Each of the head's two axes, pan and tilt, needs a worm between its stepper and its wheel: 200 a year. It must hold the aim when power is off.

Distances run along the motor's axis from its mounting face.

- Motor: shaft 5 mm in diameter and 20 mm long, with a flat from 5 mm on; 0.125 N m running.
- Wheel: bronze, 40 teeth, module 1, 20° pressure angle, 10 mm wide, right-hand teeth at 4.1°. Its centre is at 24.5 mm, 27.05 mm from the worm's axis.
- Far bearing: 625 (5 × 16 × 5), from 47.5 to 52.5 mm. It takes the thrust both ways, up to 140 N, and is followed by an M5 lock nut.

Motor and worm go in together through a 22 mm opening. The gears are greased and stand under cover.

The centre distance leaves a pitch diameter of 14 mm. A single start of module 1 then climbs at 4.1°, shallow enough for greased steel on bronze to lock itself.

The worm is turned from stainless 303 in one piece with its shaft, 55 mm long. The thread is 16 mm over the tips, so it passes the 22 mm opening. Both thread ends are chamfered 2.5 mm at 45° to below the root. This leaves no feather edge and 15 mm of full thread. The wheel's tips pass the worm's pitch line over 12.8 mm of its length, so that is enough.

On the motor side an 11 mm hub has a 5 mm bore, 17 mm deep, and an M3 set screw over the shaft's flat. The bore leaves 3.25 mm of wall under the thread's root.

On the other side an 8 mm neck steps down to 5 mm. Step and nut grip the bearing's inner ring, so thrust either way goes there and not into the motor.

The part in FreeCAD (millimetres):

```python
"""Worm. z runs along the motor's axis, away from the motor; z = 0 is level with the wheel's centre, 24.5 from the motor's mounting face."""

import math
import FreeCAD as App
import Part
from FreeCAD import Vector

MODULE = 1
WORM_D = 14
WORM_LEAD = math.pi * MODULE
WORM_X = (-20, -10, 10, 23, 28, 35)  # hub, thread from and to, journal from and to, tip


def outline(points):
    """A closed wire through points of (x, z)."""
    return Part.makePolygon([Vector(x, 0, z) for x, z in points + points[:1]])


def turned(profile):
    """A profile of (diameter, z), revolved about z."""
    face = Part.Face(outline([(d / 2, z) for d, z in profile]))
    return face.revolve(Vector(0, 0, 0), Vector(0, 0, 1), 360)


WORM_TIP, WORM_ROOT = WORM_D + 2 * MODULE, WORM_D - 2.5 * MODULE
WORM_HUB_D = 11
WORM_CHAMFER = (WORM_TIP - WORM_HUB_D) / 2  # 45 degrees to below the root, so that the thread runs out without a feather edge
WORM_BLANK = [(5, WORM_X[0]), (WORM_HUB_D - 1, WORM_X[0]), (WORM_HUB_D, WORM_X[0] + 0.5), (WORM_HUB_D, WORM_X[1]), (WORM_TIP, WORM_X[1] + WORM_CHAMFER), (WORM_TIP, WORM_X[2] - WORM_CHAMFER), (WORM_HUB_D, WORM_X[2]),
              (8, WORM_X[2]), (8, WORM_X[3]), (5, WORM_X[3]), (5, WORM_X[5] - 0.6), (3.8, WORM_X[5]), (0, WORM_X[5]), (0, WORM_X[0] + 17), (5, WORM_X[0] + 17)]
WORM_GAP = WORM_LEAD / 2 - 2.5 * MODULE * math.tan(math.radians(20))  # width of the groove's floor
WORM_SCREW_X = WORM_X[0] + 4.5


def make_worm():
    """Single start, right hand, 20 degree flanks. Its bore takes the motor's shaft."""
    flank, start = (WORM_TIP - WORM_ROOT + 1) / 2 * math.tan(math.radians(20)), -4 * WORM_LEAD
    groove = outline([(WORM_ROOT / 2, start - WORM_GAP / 2), (WORM_TIP / 2 + 0.5, start - WORM_GAP / 2 - flank), (WORM_TIP / 2 + 0.5, start + WORM_GAP / 2 + flank), (WORM_ROOT / 2, start + WORM_GAP / 2)])
    helix = Part.makeLongHelix(WORM_LEAD, 8 * WORM_LEAD, WORM_D / 2, 0)
    helix.translate(Vector(0, 0, start))
    turns = Part.Wire(helix).makePipeShell([groove], True, True)
    if turns.Volume < 0:
        turns.reverse()
    screw = Part.makeCylinder(3 / 2, 6, Vector(0, 0, WORM_SCREW_X), Vector(1, 0, 0))
    return turned(WORM_BLANK).cut(turns).cut(screw)


result = make_worm()
Part.show(result)
```
